Rear plate of a walking robot's leg. It and a front plate clamp a foot servo between them. 2,000 a year, two per robot, indoor use.

Datum: the leg's middle at hip height; x toward the other leg, z up.
- Hip axle, 6 mm, turning: x 8, z 0.
- Pivot of the link that keeps the legs parallel: x 8, z 22, on an M3 screw into a 6 mm spacer.
- Servo case: 20 wide, top at z -7.5. Its ear comes through the plate: 18 wide, 2.5 thick, centred on z -34.75, with a rib 1.4 wide and 2 deep below it.
- The servo's lead leaves toward this plate at z -11.5. Its plug is 7.6 x 3.8.
- A second spacer, 6 mm with M3 thread, must join the plates low down, beside the case.
- The foot turns below z -50.5.
- Loads: the robot's 5.3 N on one leg; 0.32 N m of servo torque about the vertical.

The plate must grip the servo, carry two pivots and let a plug through, all in one plane. Laser-cut 2.5 mm MDF does that without a tool.

The upper leg is 19 mm wide. At the ear, that would leave 0.35 mm of sheet on each side of the 18.3 mm slot, so the ankle widens to 24.5 mm and leaves 3.1 mm. The slot is a T, to take the rib as well, and its sides hold the servo against its own torque.

Both pivots share a lobe 13 mm wide, 8 mm toward the other leg. The axle turns in a 6.3 mm hole with 3.3 mm of sheet round it.

The lower spacer sits on a round lug at x 14.5, z -31.5. There it passes the servo case with 1.5 mm to spare.

The plug goes through an opening of 9.5 x 5 mm where the lead leaves, so the servo can be changed without cutting its lead.

CAD program (OpenSCAD, mm):

```openscad
// Leg rear, drawn flat: y here is the brief's z, and z runs through the sheet.

$fn = 96;

T = 2.5;  // MDF sheet
SEAT = 0.3;  // a slot over a servo's ear
RUN = 0.3;  // a cut hole over the pin that turns in it
M3_HOLE = 3.2;
SPACER_D = 6;  // round threaded spacers, M3
SERVO_DOWN = 26;
FLANGE_W = 18;
FLANGE_T = 2.5;
RIB_W = 1.4;
RIB_H = 2;
GROMMET_W = 5.5;
GROMMET_H = 3;
GROMMET_Z = 4 - SERVO_DOWN;
HORN_FACE = 19;  // below the ears' upper side; the servo's output points down
RAIL_H = 6.5;
SOLE_Z = (RAIL_H - T) / 2;
HIP_Z = 57;
HIP_X = 22;
LEG_X = 30;
LEG_W = 19;
LEG_TOP = 77;
CRANK = 22;  // from the hips up to the link
HIP_LOBE = 13;  // width round both pivots
ANKLE_W = 24.5;
ANKLE_LOW = 14;
ANKLE_HIGH = 31;
ANKLE_R = 2;
LUG_X = 14.5;
LUG_R = 5.5;
LUG_Z = ANKLE_HIGH - LUG_R;
FOOT_SERVO_Z = SOLE_Z + T + HORN_FACE;

module rounded_rectangle(w, h, r) {
    offset(r = r)
        square([w - 2 * r, h - 2 * r], center = true);
}

// From the leg's middle at the height of the hip, with the lug and the pivots toward +x.
module leg_outline() {
    inset = LEG_X - HIP_X;
    difference() {
        union() {
            translate([0, (ANKLE_LOW + ANKLE_HIGH) / 2 - HIP_Z])
                rounded_rectangle(ANKLE_W, ANKLE_HIGH - ANKLE_LOW, ANKLE_R);
            translate([-LEG_W / 2, LUG_Z - HIP_Z])
                square([LEG_W, LEG_TOP - LUG_Z]);
            translate([0, LUG_Z - LUG_R - HIP_Z])
                square([LUG_X, 2 * LUG_R]);
            translate([0, LEG_TOP - HIP_Z])
                circle(d = LEG_W);
            translate([LUG_X, LUG_Z - HIP_Z])
                circle(r = LUG_R);
            hull()
                for (y = [0, CRANK])
                    translate([inset, y])
                        circle(d = HIP_LOBE);
        }
        for (p = [[inset, CRANK], [LUG_X, LUG_Z - HIP_Z]])
            translate(p)
                circle(d = M3_HOLE);
        translate([inset, 0])
            circle(d = SPACER_D + RUN);
        // T-slot for the servo's ear and its rib
        translate([0, FOOT_SERVO_Z - FLANGE_T / 2 - HIP_Z]) {
            rib_cut = FLANGE_T / 2 + RIB_H + SEAT;
            square([FLANGE_W + SEAT, FLANGE_T + SEAT], center = true);
            translate([-(RIB_W + SEAT) / 2, -rib_cut])
                square([RIB_W + SEAT, rib_cut]);
        }
    }
}

linear_extrude(height = T)
    difference() {
        leg_outline();
        translate([0, FOOT_SERVO_Z - GROMMET_Z - HIP_Z])
            rounded_rectangle(GROMMET_W + 4, GROMMET_H + 2, 1);  // passes the servo's plug
    }
```
